Each side of a small vehicle has a rocking wheel arm that turns on a fixed pin. Two of these parts hold the pin, one at each end. All sizes are from the pin's axis.

- The pin is 40 mm in diameter and runs level.
- Its 100 mm head lies against the outer part and is held by four M6 screws on an 82 mm circle, at 0°, 90°, 180° and 270°. They reach 10 mm past the head.
- At the outer place a steel rail's underside lies 54 mm above the axis. At the inner one a 6 mm floor plate has its top there and can be slotted. The part is joined to them for good.
- The rocker's 52 mm bush flanges run against the inner faces.
- One part carries up to 1.5 kN vertically and 580 N along the pin.
- Both bores of a pair must line up in the finished frame.
- One design serves all four places; 240 are needed a year.

Thrust along the pin governs, since it bends the plate about its weak axis. At the frame joint it gives 580 × 54 = 31,300 N mm. A neck 60 mm wide and 12 mm thick has a section modulus of 1,440 mm³, so the stress is 22 MPa. At 6 mm it would be 87 MPa, and the M6 screws would have 6 mm of thread instead of 10.

I laser cut the part from S235, which welds to the frame. The lower end is a 98 mm disc, so the pin's head covers it by 1 mm all round. It leaves 5 mm outside the screw threads and 18 mm between them and the bore.

The bore is cut small and reamed to 40 mm through both plates after welding, which brings the pair into line. All four pieces have the threads, so none is handed.

CAD program (OpenSCAD, mm):

```openscad
// Pivot hanger, drawn lying flat: the pin's axis is z, and y points up to the frame.

$fn = 96;

WAIST_Z = 200;
PIVOT_Z = 146;
PIVOT_D = 40;
PIVOT_HEAD = 100;
PIVOT_PCD = 82;
PIVOT_HANGER_T = 12;
PIVOT_NECK = 60;

// Places on a bolt circle.
module ring(d, n, start = 0) {
    for (k = [0 : n - 1])
        rotate(start + k * 360 / n)
            translate([d / 2, 0])
                children();
}

module pivot_hanger() {
    linear_extrude(PIVOT_HANGER_T)
        difference() {
            union() {
                circle(PIVOT_HEAD / 2 - 1);
                translate([-PIVOT_NECK / 2, 0])
                    square([PIVOT_NECK, WAIST_Z - PIVOT_Z]);
            }
            circle(d = PIVOT_D);
            ring(PIVOT_PCD, 4) circle(d = 6);
        }
}

pivot_hanger();
```
